A slip clutch on a robot's motor shaft needs a pressure piece between its disc spring and its rear friction lining.

All sizes are from the shaft's axis. The shaft seat has a radius of 15 mm, with one flat 13.5 mm from the axis; the piece must turn with the shaft but slide along it. In front lies the lining, radius 15.2 to 22 mm. Behind, the disc spring presses with 112 N at its outer edge, radius 23.25 mm. A fixed brake pin passes at radius 27.5 mm and must not be touched.

The clutch slips at up to 1.85 N m, half of it through this lining. Pressure on the lining should be even, since slip torque is tested on every rotor. It runs dry at 3,025 rpm, 4,500 are needed each year, and the axial space should stay small.

The spring presses at radius 23.25, outside the lining's edge at 22, so this piece has to carry the load inward without dishing. It is 2 mm thick for that. At 1 mm, an evenly spread load would dish it by 0.07 mm across the lining, far more than the lining yields. A new clutch would so bear on the lining's outer edge, and slip at up to 17% more torque than with even pressure (radius 22 instead of 18.8 mm). Twice the thickness cuts the dishing to an eighth, under 0.01 mm, and each clutch must be run in before its torque test to wear the rest level. The spring and the circlip behind it stand 1 mm further back for this, so the shaft's designer is asked to move the circlip's groove back by 1 mm; that leaves 2 mm of the seat behind it. Hard spring steel also resists wear at the flat.

Its outer radius is 24 mm. That supports the spring's whole edge and stays 3.5 mm clear of the brake pin.

The bore has a radius of 15.15 mm with a matching flat at 13.65 mm, so 0.15 mm of play lets it slide. Half the clutch torque, 0.93 N m, goes through that flat. Acting near the flat's end, about 6 mm off its middle, it is a force of some 155 N, which hard steel bears easily. A separate key or tab isn't needed.

The shape is flat and its bore isn't round, so it is laser-cut from strip. Tumbling then takes off the burrs that would score the lining. Blackening protects only slightly from rust, which is enough inside the closed joint. It must be ordered without the usual oil, which would get on the dry lining and let the brake slip.

The part in CadQuery (millimetres):

```python
"""Large clutch washer."""

import math
import cadquery as cq

CLUTCH_WASHER = 2  # at 1 it would dish under the spring, and press on the lining's outer edge

# brake and its clutch
star_clip = (30, 1.5, 28.6)
washer_r = 24
washer_flat = 13.5

star_seat_r = star_clip[0] / 2

bore_r = star_seat_r + 0.15
flat_x = washer_flat + 0.15
flat_y = math.sqrt(bore_r**2 - flat_x**2)

washer = (
    cq.Workplane("XY")
    .circle(washer_r)
    .moveTo(flat_x, -flat_y)
    .lineTo(flat_x, flat_y)
    .threePointArc((-bore_r, 0), (flat_x, -flat_y))
    .close()
    .extrude(CLUTCH_WASHER)
)

result = washer
```
